In the vertical first axis of a robot, this part keeps the grease of the gearing away from a 42 mm bundle of six cables that rises through the middle and twists by ±175°. It stands still in a pocket of the base, 72 mm wide and 5 mm deep, over a 60 mm cable way; measured up from the pocket's floor, a reducer with a 66 mm bore, and with three holes full of grease in its underside that come within 19 mm of the pocket, is bolted down over the pocket at 5 mm, a gear hub with a 63 mm bore spins at up to 870 rpm from 61 to 123 mm, a lip seal for a 60 mm shaft turns with the robot at 24 rpm from 124 to 132 mm, and the housing closes in at 145 mm. No grease may pass at either end, and 400 are needed a year.

Both ends must seal, but only the upper one slides. I turn the part from C45 steel tube, harden the seal's track by induction and grind it to 60 mm. The same 60 mm clears the spinning hub by 1.5 mm all round.

At the foot, a collar 5 mm thick fills the pocket, and the reducer keeps it there without screws. Above it, a 65.8 mm land enters the reducer's bore. Its groove is 62.8 mm across, so an O-ring of 2 mm cord has 1.6 mm of room and is squeezed by 20%. It closes the bore alone: without a second seal, grease from the holes in the reducer's underside can creep between reducer and base, and on under the collar into the cable way. So once the tube is in its pocket, and before the reducer is bolted down, I have a closed bead of liquid gasket laid on the base on an 84 mm circle, 6 mm outside the pocket and 13 mm inside the holes. It must set before the grease is filled in, and be renewed whenever the reducer comes off.

The bore is 52 mm, which leaves 5 mm round the bundle and a 4 mm wall. Its lower mouth flares to 58 mm, close to the 60 mm cable way, so that the twisting cables meet no sharp step. At 141 mm long, the tube passes the seal by 9 mm, and its chamfered end opens the lip during assembly.

The part in build123d (millimetres):

```python
"""Axis 1 cable tube. Parts the harness from the grease of axis 1; its mouth is flared for the cables."""

import math
from typing import NamedTuple
from build123d import *

FIT = 0.04  # off the diameter of a pilot in its H7 seat


def ring(pcd, count, start=0.0):
    """Spots evenly spaced on a circle."""
    return [polar(pcd / 2, start + 360 * k / count) for k in range(count)]


def polar(r, angle):
    return r * math.cos(math.radians(angle)), r * math.sin(math.radians(angle))


def groups(pcd, *offsets):
    """Screws in three groups, between the cranks of a cycloidal reducer."""
    return [polar(pcd / 2, middle + a) for middle in (60, 180, 300) for a in offsets]


class Cycloidal(NamedTuple):
    """A two-stage cycloidal reducer; z = 0 is the seat of its case, and the carrier's face looks up."""
    name: str
    ratio: float
    flange: float
    flange_t: float
    body: float
    case_screw: int
    case_spots: list
    case_dowel: int
    case_dowels: list
    carrier: float
    out_screw: int
    out_spots: list
    out_dowel: tuple
    discs: float  # top of the discs
    bore: float
    cranks: float  # radius of the cranks' circle
    sun: float  # radius of the input gear
    face_ring: float  # O-ring in the carrier's face
    grams: float

    @property
    def front(self):
        return self.discs + RV_FRONT

    @property
    def out(self):
        return self.discs + RV_OUT


RV_FRONT, RV_OUT = 20, 26  # from the top of the discs to the case's end and to the carrier's face
CORD = 2  # of the O-rings
REDUCER_1 = Cycloidal(
    "cycloidal reducer, hollow, RV-100C size, 36.75 to 1, 980 N m",
    ratio=36.75, flange=250, flange_t=24, body=210, case_screw=10, case_spots=ring(233, 16, 11.25)[1:-1], case_dowel=8, case_dowels=ring(233, 1, 180),
    carrier=182, out_screw=12, out_spots=groups(142, -22, 0, 22), out_dowel=(-52, 0), discs=24, bore=66, cranks=66, sun=41, face_ring=162, grams=19500)
TUBE_1_D, TUBE_1_BORE, TUBE_1_COLLAR, TUBE_1_COLLAR_T, TUBE_1_L = 60, 52, 72, 5, 141
TUBE_1_LAND, TUBE_1_LAND_Z, TUBE_1_GROOVE = REDUCER_1.bore - 0.2, 15, (8.5, 11.2)  # with an O-ring in the carrier's bore; liquid gasket seals its face
TUBE_1_ROOT = REDUCER_1.bore - 1.6 * CORD


def turned(*profile):
    """A solid of revolution about z from its corners (radius, z)."""
    with BuildPart() as solid:
        with BuildSketch(Plane.XZ):
            Polygon(*profile, align=None)
        revolve(axis=Axis.Z)
    return solid.part


def sleeve(bore, outside, start, end):
    return turned((bore / 2, start), (outside / 2, start), (outside / 2, end), (bore / 2, end))


TUBE_1_OUTSIDE = [((TUBE_1_COLLAR - FIT) / 2 - 0.5, 0), ((TUBE_1_COLLAR - FIT) / 2, 0.5), ((TUBE_1_COLLAR - FIT) / 2, TUBE_1_COLLAR_T),
                  (TUBE_1_LAND / 2, TUBE_1_COLLAR_T), (TUBE_1_LAND / 2, TUBE_1_LAND_Z - 1), (TUBE_1_LAND / 2 - 1, TUBE_1_LAND_Z),
                  (TUBE_1_D / 2, TUBE_1_LAND_Z), (TUBE_1_D / 2, TUBE_1_L - 4), (TUBE_1_D / 2 - 1.5, TUBE_1_L)]
TUBE_1_INSIDE = [(TUBE_1_BORE / 2 + 3, 0), (TUBE_1_BORE / 2 + 1, 1.5), (TUBE_1_BORE / 2, 5), (TUBE_1_BORE / 2, TUBE_1_L - 1), (TUBE_1_BORE / 2 + 1, TUBE_1_L)]

with BuildPart() as tube:
    add(turned(*TUBE_1_INSIDE[::-1], *TUBE_1_OUTSIDE))
    add(sleeve(TUBE_1_ROOT, TUBE_1_COLLAR, *TUBE_1_GROOVE), mode=Mode.SUBTRACT)

result = tube.part
```
